At each end of the gantry's beam a bracket must hold a hydraulic buffer that catches a runaway carriage. The same part should serve both ends; 120 a year.

Zero is the beam's centre line, on the plane of the rails' front faces. Two rails run 65 mm above and below it, held by M8 screws. At the screw line you may use longer screws, and the rails' counterbores there, 14 mm wide and 9 mm deep.

The buffer's axis is 16 mm in front of the rails and 21 mm below the centre line. It is 34 mm across, has an M10 stud 17 mm long, and reaches 102 mm inward from its base on the screw line. Its stroke is 30 mm, at a mean 28 kN. Along the rails, the carriage carries parts that stand 9 mm ahead of the edge that is struck. At one end of the beam a rack oiler's block also stands 30 mm ahead of that edge, between the rails, from 10 to 46 mm above the centre line.

Seen as a beam between the two screws, the bracket carries 28 kN at 44 mm from one support and 86 mm from the other, so it bends with 28 x 44 x 86 / 130 = 815 Nm. The web is 35 mm deep along the blow and 32 mm thick. At the M10 hole 22 mm of thickness is left, and the stress is 181 MPa, under the 225 of S235 at this thickness. But 28 kN is the mean, and a hydraulic buffer's peak lies above it. The web starts to yield at 28 x 225 / 181 = 35 kN, so before the buffer is ordered, its maker's peak force for this blow must be seen to stay below that.

Screws alone shouldn't take the blow in shear. Recesses 14 mm wide and 8 mm deep in the back face hold sleeves that reach into the rails' counterbores.

Two M10 threads, 21 mm above and below centre, let the part be turned over for the other end. It is milled from plate as a C whose arms run 60 mm inward. With the buffer fully in, the carriage's parts along the rails stop about 3 mm short of them, and the oiler's block stands between them, 4 mm below the upper one. The finish is black oxide.

The part in CadQuery (millimetres):

```python
"""End stop."""

import cadquery as cq

CLEARANCE = {3: 3.4, 4: 4.5, 5: 5.5, 6: 6.6, 8: 9, 10: 11, 12: 13.5, 20: 22}
COUNTERBORE = {4: 8, 5: 10, 6: 11, 8: 14, 10: 18}


def both(a):
    return (-a, a)


RAIL_INNER = 50
RAIL_HOLE = 15
RAIL_ROW = RAIL_INNER + RAIL_HOLE
STOP_ARM = 60
STOP_BACK = 35
STOP_T = 32
STOP_H = 152

gap = (
    cq.Workplane("XZ")
    .center(-STOP_ARM, 0)
    .rect(2 * STOP_ARM, 2 * RAIL_INNER)
    .extrude(STOP_T)
    .edges("|Y")
    .fillet(10)
)

result = (
    cq.Workplane("XZ")
    .center((STOP_BACK - STOP_ARM) / 2, 0)
    .rect(STOP_ARM + STOP_BACK, STOP_H)
    .extrude(STOP_T)
    .edges("|Y")
    .fillet(2)
    .cut(gap)
    # sleeves round the screws carry the blow into the rails' counterbores
    .faces(">Y")
    .workplane(origin=(0, 0, 0))
    .pushPoints([(0, z) for z in both(RAIL_ROW)])
    .cboreHole(CLEARANCE[8], COUNTERBORE[8], 8)
    .faces(">X")
    .workplane(origin=(STOP_BACK, -STOP_T / 2, 0))
    .pushPoints([(0, z) for z in both(21)])
    .hole(10)
)
```
